A sprung drive wheel of an indoor robot hangs on a fork that swings 8.7 degrees each way about this part, just above a floor that gets mopped. The fork's two 5 mm arms have their outer faces 76 mm apart and carry bronze bushes of 10 mm bore; between them stands a fixed bracket, 61 mm over its two 5 mm ears, which are reamed to 10 H7. Each arm can load the part with about 260 N across its axis, it must come out for service, and 400 are needed a year.

The bushes and ears set the diameter. I turn it to 9.96 mm, so it slides in by hand and the bushes run freely.

From the middle of an arm to the middle of its ear is 7.5 mm. Bending is 260 × 7.5 / 97 = 20 MPa, which is little for C45. The steel is chosen as a hard-wearing partner for bronze, and blackened and oiled against damp. The black layer alone hardly stops rust, so the pin is oiled again whenever it is out for service.

One end has a head, 14 mm across and 3 mm thick. The other has a groove 8 mm in diameter and 1.05 mm wide for a spring clip, so the pin comes out without force. Head and groove are 76.8 mm apart, which leaves 0.4 mm of play outside each arm. The groove lies beyond the arms, where the pin isn't bent. A 3 mm tail with a 0.8 mm chamfer backs the clip and leads the pin in.

The part in build123d (millimetres):

```python
"""Pivot pin."""

from build123d import *

SWING_W = 76
PIN_D = 10


def turned(profile):
    """A round piece from its (radius, z) corners."""
    with BuildPart() as piece:
        with BuildSketch(Plane.XZ):
            Polygon(*profile, align=None)
        revolve(axis=Axis.Z)
    return piece.part


PIN_HEAD, PIN_GROOVE = (14, 3), (8, 1.05)  # DIN 6799, 8
PIN_PLAY = 0.4
PIN_GRIP = SWING_W + 2 * PIN_PLAY

r, groove_end = PIN_D / 2 - 0.02, -PIN_GRIP - PIN_GROOVE[1]

result = turned([(0, PIN_HEAD[1]), (0, groove_end - 3), (r - 0.8, groove_end - 3), (r, groove_end - 2.2), (r, groove_end), (PIN_GROOVE[0] / 2, groove_end), (PIN_GROOVE[0] / 2, -PIN_GRIP),
               (r, -PIN_GRIP), (r, 0), (PIN_HEAD[0] / 2, 0), (PIN_HEAD[0] / 2, PIN_HEAD[1] - 0.5), (PIN_HEAD[0] / 2 - 0.5, PIN_HEAD[1])])
```
